A small servo in a robot's forearm closes one finger by winding up a wire on this part.
- Servo: 1 N m when stalled. Its output is a 25-tooth spline of 5.9 mm, from 3.5 to 8 mm above the case. An M2.5 screw with an 8 mm washer holds the part; the washer's underside must lie at 9.7 mm.
- Wire: 0.8 mm over its coating, ending in a crimp that needs a 2.8 mm hole. It leaves square to the axis, 6.5 mm above the case.
- Full travel is 28 mm of wire, in a single layer so that the pull stays even.
- Pull at stall: at least 150 N, at most 200 N, as the crimps hold about 270 N.
- The next servo's output stands 20.5 mm away.
- 1,000 a year.

The pull fixes the radius: 1 N m at 6 mm gives 167 N, between the two limits. With a 0.8 mm wire that means a groove bottom of 11.2 mm diameter. Winding 28 mm then takes 28 / 6 = 4.7 rad, about 270 degrees, so the wire never crosses itself and a 1.5 mm groove is enough.

Flanges of 16 mm keep a slack wire in and leave 4.5 mm to the next pulley.

The body runs from 3.5 to 9.7 mm. It ends above the spline's tip, so the washer clamps the pulley and not the shaft.

The crimp sits in a 2.8 mm hole parallel to the axis, on the bottom of the groove. It begins 4.2 mm from the axis, just outside the washer, and leaves 1.2 mm of metal to the spline.

It is turned from aluminium bar, broached and drilled. At stall the spline's flanks bear about 14 MPa.

The part in build123d (millimetres):

```python
"""Finger pulley."""

from build123d import *

X = Vector(1, 0, 0)
FAR = 2000


def cut(*tools):
    add(list(tools), mode=Mode.SUBTRACT)


def span(size):
    return sorted(size) if isinstance(size, (tuple, list)) else (-size / 2, size / 2)


def rod(d, start, way, length):
    return Solid.make_cylinder(d / 2, length, Plane(Vector(start), z_dir=way))


def prism(sketch, plane, size):
    """A flat sketch set on a plane and extruded between two offsets."""
    low, high = span(size)
    return Compound([Solid.extrude(plane.offset(low) * face, plane.z_dir * (high - low)) for face in sketch.faces()])


def turned(profile, mode=Mode.ADD):
    """Revolves a profile of (diameter, z) about Z."""
    with BuildSketch(Plane.XZ, mode=Mode.PRIVATE) as sketch:
        Polygon(*[(d / 2, z) for d, z in profile], align=None)
    revolve(sketch.sketch, Axis.Z, mode=mode)


def drilled(d, spots, plane=Plane.XY, size=FAR):
    """Holes at spots on a plane, between two offsets from it."""
    low, high = span(size)
    cut(*[rod(d, plane.from_local_coords((u, v, low)), plane.z_dir, high - low) for u, v in spots])


HUB_WASHER = (2.7, 8, 0.8)
SPINDLE_SEAT = 3.5
SPLINE_TEETH, SPLINE_D, SPLINE_ROOT, SPLINE_PLAY = 25, 5.9, 5.4, 0.04  # the servo makers' 25T spline


def spline_outline(play=0.0):
    return [tuple((X * ((SPLINE_D, SPLINE_ROOT)[k % 2] + play) / 2).rotate(Axis.Z, 180 * k / SPLINE_TEETH))[:2] for k in range(2 * SPLINE_TEETH)]


def spline(top, play=0.0):
    with BuildSketch(mode=Mode.PRIVATE) as teeth:
        Polygon(*spline_outline(play), align=None)
    return prism(teeth.sketch, Plane.XY, (SPINDLE_SEAT, top))


HUB_TOP = 10.5  # on every servo spindle, where its screw bears
HUB_FACE = HUB_TOP - HUB_WASHER[2]
PULLEY_D = 16
PULLEY_GROOVE_D = 11.2
PULLEY_GROOVE_W = 1.5
PULLEY_GROOVE_Z = 6.5
NIPPLE_HOLE = 2.8

low, high = (PULLEY_GROOVE_Z + k * PULLEY_GROOVE_W / 2 for k in (-1, 1))
with BuildPart() as pulley:
    turned([(0, SPINDLE_SEAT), (PULLEY_D, SPINDLE_SEAT), (PULLEY_D, low), (PULLEY_GROOVE_D, low), (PULLEY_GROOVE_D, high), (PULLEY_D, high),
            (PULLEY_D, HUB_FACE), (0, HUB_FACE)])
    cut(spline(HUB_FACE, SPLINE_PLAY))
    drilled(NIPPLE_HOLE, [(-PULLEY_GROOVE_D / 2, 0)])  # for the wire's crimp

result = pulley.part
```
